- Ties together the two upright frame plates of a small tracked robot, and gives its covers something to screw into.
- The plates' inner faces are 72.5 mm apart. One M4 countersunk screw comes through each plate on the post's axis and reaches 7.2 mm past the inner face.
- A cover lies on the plates' edges, 6 mm from the post's axis. Its M5 screw enters midway between the plates and reaches up to 8.5 mm past the cover's inner face.
- Worst load: 300 N pulling on that M5 screw, when the robot is lifted by its handle.
- The post must not turn when the cover's screw is tightened.
- Dry and dusty surroundings.
- 20 a year.

Square bar suits this better than round. A 12 mm square puts a flat face exactly 6 mm from the axis, so the cover rests on the post, and that flat also stops the post from turning.

I saw it to 72.5 mm from 6061 bar, then drill and tap it. Each end has an M4 thread 10 mm deep, for the 7.2 mm of screw. An M5 hole goes right through the middle, so the post has no wrong way up and the screw can't bottom.

The middle is also the weakest section. Taken as simply supported, 300 N x 72.5 / 4 = 5.4 N m. With the hole out, 7 mm of width remains, and the stress is about 32 MPa, which is low for 6061-T6.

The part in OpenSCAD (millimetres):

```openscad
// Spine post.

$fn = 96;

PLATE = 4.76;
SCREW = 4;
PITCH = 0.7;  // ISO metric coarse, M4
FRAME_W = 41;
SPINE_W = FRAME_W - PLATE;
POST = 12;
eps = 0.01;

module drilled(d, length) {
    cylinder(d = d, h = length + 2 * eps, center = true);
}

// Blind thread, with the tapping drill's run-on.
module tapped(screw, pitch, depth) {
    translate([0, 0, -depth])
        cylinder(d = screw, h = depth + eps);
    translate([0, 0, -depth - 2 * pitch])
        cylinder(d = screw - pitch, h = depth + 2 * pitch + eps);
}

difference() {
    cube([POST, POST, 2 * SPINE_W], center = true);

    for (turn = [0, 180])
        rotate([turn, 0, 0])
            translate([0, 0, SPINE_W])
                tapped(SCREW, PITCH, 10);

    rotate([90, 0, 0])
        drilled(5, POST);
}
```
